Spray nozzles hang below the side arms of a crop drone on an 18 mm rod, and a joint on the 40 mm arm tube must hold the rod upright in flight yet let a hand swing it 90 degrees to one side for stowing. From the joint's centre, two rivet heads, 8.4 mm across and 3.5 mm high, stand on top of the tube 20.4 mm to either side and can serve as stops; the motor mount begins 34 mm outward, a hose slot 41 mm inward, and the rod's top end is 24 mm below the tube's axis. The hanging parts weigh under 0.5 kg, shake with the rotor and drip with chemicals, and four per aircraft make 8,000 a year.

The joint is a split ring that grips the tube by friction: tight enough for flight, loose enough for a hand. PA6-GF30 keeps its grip better than plain nylon, and moulding forms ring and socket together.

The ring is 44 mm long and 49 mm across, so it fits between mount and hose slot. A 3.5 mm slit and one M4 screw through two ears set the friction.

Each end has a notch 6 mm deep, cut over a quarter turn plus the width of a rivet head, so that the collar swings the full 90 degrees. The rivet heads run in these notches and stop the collar hanging and swung aside. They also keep it from sliding along the tube. But each stop blocks one way only: against swinging out in flight the hanging rod has just its weight and the screw's friction, and friction alone keeps the swung rod from falling back. The screw therefore takes a lock nut, and is tightened until the rod stays out level by itself.

Below, a tapered neck holds the rod in a socket 64 mm deep, long enough to glue and to resist the nozzles' shaking. A gusset 3.2 mm thick joins neck and ring where bending is greatest.

CAD program (build123d, mm):

```python
"""Drop collar."""

import collections
import math
from build123d import *

BORE_DRAFT = 0.6
CLEAR_M4 = 4.5
TUBE_D = 40
COLLAR_HALF = 22
COLLAR_D = 49
NECK_END = -88
COLLAR_BOLT_Y, COLLAR_EAR, COLLAR_NOTCH, RIVET_HEAD = 31, 7, 6, 8.4
ROD_D = 18
ROD_TOP = -24
WALL = 3.5
WALL_FILLET = WALL / 2


def tan(degrees):
    return math.tan(math.radians(degrees))


def rect(x0, x1, y0, y1):
    return [(x0, y0), (x1, y0), (x1, y1), (x0, y1)]


def inset(outline, by):
    """An anticlockwise outline, moved in with mitred corners."""
    corners, moved = [Vector(p) for p in outline], []
    for a, b, c in zip(corners[-1:] + corners, corners, corners[1:] + corners[:1]):
        m, n = (Vector(0, 0, 1).cross(edge.normalized()) for edge in (b - a, c - b))
        moved.append(tuple(b + (m + n) * (by / (1 + m.dot(n))))[:2])
    return moved


def lofted(levels, plane=Plane.XY):
    """A ruled solid through (outline, height) pairs."""
    return Solid.make_loft([Wire.make_polygon([plane.from_local_coords((x, y, z)) for x, y in outline]) for outline, z in levels], ruled=True)


def prism(outline, z0, z1, draft=0, plane=Plane.XY):
    """The outline at z0, drawn to z1 and leaning in by the draft."""
    first, last = ([plane.from_local_coords((x, y, z)) for x, y in inset(outline, abs(z - z0) * tan(draft))] for z in (z0, z1))
    sides = [(first[k - 1], first[k], last[k], last[k - 1]) for k in range(len(outline))]
    return Solid(Shell([Face(Wire.make_polygon(corners)) for corners in (first, last, *sides)]))


def parted(outline, half, draft, plane=Plane.XY):
    """The outline at both ends, with draft from a parting halfway between them."""
    return lofted([(outline, -half), (inset(outline, -half * tan(draft)), 0), (outline, half)], plane)


def peg(d, a, b, draft=0):
    """A round of diameter d at a, drawn to b and narrowing by the draft."""
    run = Vector(b) - Vector(a)
    base = Plane(Vector(a), z_dir=run)
    return Solid.make_cone(d / 2, d / 2 - run.length * tan(draft), run.length, base) if draft else Solid.make_cylinder(d / 2, run.length, base)


def turned(profile, at=(0, 0, 0), axis=(0, 0, 1)):
    """A solid of revolution from (radius, height) corners."""
    with BuildPart() as solid:
        with BuildSketch(Plane.XZ):
            Polygon(*profile, align=None)
        revolve(axis=Axis.Z)
    return solid.part.moved(Plane(Vector(at), z_dir=axis).location)


def parted_round(d, half, draft, at=(0, 0, 0), axis=(0, 0, 1)):
    """A round of diameter d at the parting, narrowing toward both ends (widening, for a negative draft)."""
    end = d / 2 - half * tan(draft)
    return turned([(0, -half), (end, -half), (d / 2, 0), (end, half), (0, half)], at, axis)


def sharp_edges(solid, inside):
    """The edges where two faces meet in an inside corner, or in an outside one."""
    faces, found = collections.defaultdict(list), ShapeList()
    for face in solid.faces():
        for edge in face.edges():
            faces[edge].append(face)
    for edge, pair in faces.items():
        a, b = (pair[k].normal_at(edge @ 0.5) for k in (0, -1))
        if a.get_angle(b) > 6 and (a.cross(b).dot(edge % 0.5) < 0) == inside:
            found.append(edge)
    return found


def rod_socket(seat, mouth):
    r, depth = ROD_D / 2 + 0.05, abs(mouth - seat)
    return turned([(0, -0.8), (r - 2, 0), (r, 0), (r + depth * tan(BORE_DRAFT), depth), (0, depth)], (0, 0, seat), (0, 0, mouth - seat))


cast = False

with BuildPart() as collar:
    add(parted_round(COLLAR_D, COLLAR_HALF, BORE_DRAFT, axis=(1, 0, 0)))
    add(turned([(0, -19), (12.4, -19), (12.4, -42), (12, NECK_END), (0, NECK_END)]))  # neck
    add(prism([(-18, -20), (-18, -40), (-11, -56), (11, -56), (18, -40), (18, -20)], 0, 1.6, 0, Plane.XZ))
    add(prism([(-18, -20), (-18, -40), (-11, -56), (11, -56), (18, -40), (18, -20)], 0, -1.6, 0, Plane.XZ))  # gusset
    add(parted(rect(20, COLLAR_BOLT_Y + 6, 0.15 - COLLAR_EAR, COLLAR_EAR - 0.15), 10, BORE_DRAFT, Plane.YZ))  # ears
    fillet(sharp_edges(collar.part, inside=True), WALL_FILLET)
    add(parted_round(TUBE_D, COLLAR_HALF, -BORE_DRAFT, axis=(1, 0, 0)), mode=Mode.SUBTRACT)
    add(parted(rect(10, 50, -1.75, 1.75), COLLAR_HALF, -BORE_DRAFT, Plane.YZ), mode=Mode.SUBTRACT)  # slit
    for side in (1, -1):  # the stop rivets run in these notches
        add(prism(rect(-30, RIVET_HEAD / 2, -RIVET_HEAD / 2, 30), side * (COLLAR_HALF - COLLAR_NOTCH), side * COLLAR_HALF, -BORE_DRAFT, Plane.YZ), mode=Mode.SUBTRACT)
    add(rod_socket(ROD_TOP, NECK_END), mode=Mode.SUBTRACT)
    if not cast:
        add(peg(CLEAR_M4, (0, COLLAR_BOLT_Y, -10), (0, COLLAR_BOLT_Y, 10)), mode=Mode.SUBTRACT)

result = collar.part
```
